- Carries four electrical sockets and a gas union in an instrument's connector bay.
- Datum: the lower left corner of a 66 × 204 mm opening in the steel bulkhead behind. Positions are (right, up) in mm.
- Sockets, M12 with 16 mm flanges: (22, 186), (14, 36), (54, 56), (38, 30). Gas union, M10: (6, 11).
- Round the gas union the bulkhead is also cut away, 22 mm across, for the union's 14 mm nut.
- The first two sockets carry up to 5 kV, limited to 0.1 mA. The bulkhead is earthed.
- The bulkhead has pilot holes for 2.9 mm tapping screws, with heads 2.4 mm high, at −8 and 53 across, −8 and 213 up.
- A front cover lies 6 mm ahead of the bulkhead. Its window, from (−5, −2) to (70, 207), should show neither screws nor edges of this part.
- The cover's 16 mm bosses reach back to the bulkhead at (30, −30) and (30, 219).
- Plugs are pushed in with up to 50 N.
- Build rate: 150 a year, for indoor use.

Everything here is a hole in one plane, so the part is a flat aluminium plate, laser-cut and painted dark on its front.

It is 89 × 233 mm. That laps the bulkhead's opening by 9 to 15 mm, and all four edges lie behind the cover. The screws lie outside the window too.

The cover leaves 6 mm in depth. A 3 mm plate and a screw head of 2.4 mm fit, with 0.6 mm to spare.

A 50 N push on a plug bends the plate across the 66 mm opening. If a strip 30 mm wide takes it all, the moment is 50 × 66 / 4 = 825 N mm. Beside a 12.4 mm hole 17.6 mm of metal remains, with a section modulus of 26.4 mm³, so the stress is about 31 MPa. This alloy yields at about 240 MPa.

The upper boss falls on the plate's top edge. A notch of 9 mm radius passes it with 1 mm to spare, and leaves 6 mm of lap there.

The holes for the sockets and the union are 12.4 and 10.4 mm. At 12 and 10 mm, the size of their threads, they would leave nothing for the laser's tolerance or for paint.

With 5 kV on two sockets, the plate and the sockets' shells must be earthed, and paint would insulate them. So the back stays bare under the nuts, and on the front a spot 7 mm across is masked round each screw hole. The screws then join the plate to the bulkhead's steel.

CAD program (build123d, mm):

```python
"""Socket panel.

x runs to the right, y to the rear and z up. The brief's datum is at x = 92, z = 1092; the bulkhead's face is at y = 88.
"""

from build123d import *

Y = Vector(0, 1, 0)
CUT = Mode.SUBTRACT


def grid(xs, ys, zs):
    return [(x, y, z) for x in xs for y in ys for z in zs]


def at_y(points, y):
    return [(x, y, z) for x, z in points]


FRONT = 88
BAY_Y = 78
BAY_SCREWS = grid([122], [BAY_Y], (1062, 1311))
SOCKETS = at_y([(114, 1278), (106, 1128), (146, 1148), (130, 1122)], FRONT - 3)  # reference, emitter, motor, interlock
BAY_GAS = (98, FRONT - 3, 1103)
SOCKET_PANEL_SCREWS = grid((84, 145), [FRONT - 3], (1084, 1305))


def box(x0, x1, y0, y1, radius=0):
    return [(x0, y0, radius), (x1, y0, radius), (x1, y1, radius), (x0, y1, radius)]


def outline(corners):
    """A sketch from corners (x, y) or (x, y, radius)."""
    with BuildSketch(mode=Mode.PRIVATE) as sketch:
        Polygon(*[corner[:2] for corner in corners], align=None)
        for x, y, radius in (corner for corner in corners if any(corner[2:])):
            fillet(sketch.vertices().sort_by_distance((x, y))[0], radius)
    return sketch.sketch


def pad(axis, corners, low, high, mode=Mode.ADD):
    """Extrudes corners, given on the other two axes, from low to high along an axis."""
    plane = {"x": Plane.YZ.offset(low), "y": Plane.XZ.offset(-high), "z": Plane.XY.offset(low)}[axis]
    extrude(plane * outline(corners), high - low, dir=plane.z_dir, mode=mode)


def boss(points, way, diameter, length, mode=Mode.ADD):
    with Locations(*[Plane(point, z_dir=way) for point in points]):
        Cylinder(diameter / 2, length, align=(Align.CENTER, Align.CENTER, Align.MIN), mode=mode)


def drill(points, way, diameter, depth):
    boss(points, way, diameter, depth, CUT)


with BuildPart() as part:
    pad("y", box(78, 167, 1078, 1311, 4), FRONT - 3, FRONT)
    drill([(BAY_SCREWS[1][0], FRONT, BAY_SCREWS[1][2])], -Y, 18, 3)
    drill(SOCKETS, Y, 12.4, 3)  # M12, with 0.4 for the laser's tolerance and paint
    drill([BAY_GAS], Y, 10.4, 3)  # M10, likewise
    drill(SOCKET_PANEL_SCREWS, Y, 3.4, 3)

result = part.part
```
